The dust bin of a robot vacuum has a lid that clips on, and the joint between them must hold suction. Design the seal.

1. The lid has a rim, 3 mm high, that dips into the bin. Its outline, in mm from one corner, runs (0, 0), (116.2, 0), (116.2, 36), (160.2, 36), (160.2, 65.2), (0, 65.2). Outer corners have a radius of 2.1 mm, the one inward corner 6.9 mm.
2. The bin's wall, 1.8 mm thick, stands 2.1 mm outside that rim all the way round, and the lid lies on its top edge.
3. Pressure inside the bin falls up to 30 kPa below the room's.
4. The lid is taken off by hand for cleaning, and the seal must stay with it.
5. Fine dust is present, and sometimes damp.
6. Production is 200,000 a year.

The gap is 2.1 mm and the lid comes off by hand, so the seal has to close softly. Closed-cell EPDM foam does that; open cells would let air through and soak up the damp. I make the ring 3 mm wide, which the gap squeezes by 30%, enough to take up the scatter of two large mouldings.

The outside air pushes the foam inward, toward the lid's rim, and down into the bin. That is also away from the bin's wall, so the foam must press on the wall with more than 30 kPa. A medium grade does: it gives 35 to 63 kPa at a squeeze of 25%. The rim is 3 mm high and the foam 3 mm thick, so it is backed over its whole height; the squeeze and the adhesive keep it from sliding down.

I cut the ring in one piece from self-adhesive sheet with a steel-rule die. A strip laid round the rim would waste less foam but would leave a butt joint, just where a leak is hardest to see. The adhesive face sticks to the underside of the lid, so the seal comes away with it. The inner edge follows the rim exactly, which also places the ring when it is stuck on.

The outer 0.9 mm of the ring is stuck to the lid right over the bin's wall. As drawn, the wall's edge is square, so the foam is caught between the two and the lid will not shut. I therefore ask the bin's designer, before the bin is made, for a chamfer of 1 mm at 45° all along the inner edge of the wall's top, which leaves 0.8 mm of the top for the lid to lie on. It leads the foam in and gives it 3.1 mm of room at the lid, while the lower 2 mm of its height are still squeezed by 30%.

CAD program (CadQuery, mm):

```python
"""Bin seal. The corner from which the rim's outline is measured lies at x = -88.1, y = -29.1; the adhesive face is the upper one, at z = 3."""

import cadquery as cq

BIN_WALL = 1.8
BIN_TRAY, BIN_WELL = (-92, 32, -33, 40), (-28, 76, 3, 40)  # the two rectangles that make up the bin's outline: x from and to, y from and to
BIN_SEAL = 3
SEAL_GAP = 2.1


def bin_corners(inset):
    (x0, x1, y0, y1), (_, x2, y2, _) = BIN_TRAY, BIN_WELL
    return [(x0 + inset, y0 + inset), (x1 - inset, y0 + inset), (x1 - inset, y2 + inset), (x2 - inset, y2 + inset),
            (x2 - inset, y1 - inset), (x0 + inset, y1 - inset)]


def bin_plate(inset=0):
    """The bin's outline, inset and rounded, as a plate of the seal's thickness."""
    corners = bin_corners(inset)
    inner_corner = cq.selectors.NearestToPointSelector((*corners[2], BIN_SEAL / 2))
    return (
        cq.Workplane("XY")
        .polyline(corners)
        .close()
        .extrude(BIN_SEAL)
        .edges("|Z")
        .edges(inner_corner)
        .fillet(3 + inset)
        .edges("|Z and (<X or >X or <Y)")
        .fillet(6 - inset)
    )


result = bin_plate(BIN_WALL + SEAL_GAP - BIN_SEAL).cut(bin_plate(BIN_WALL + SEAL_GAP))
```
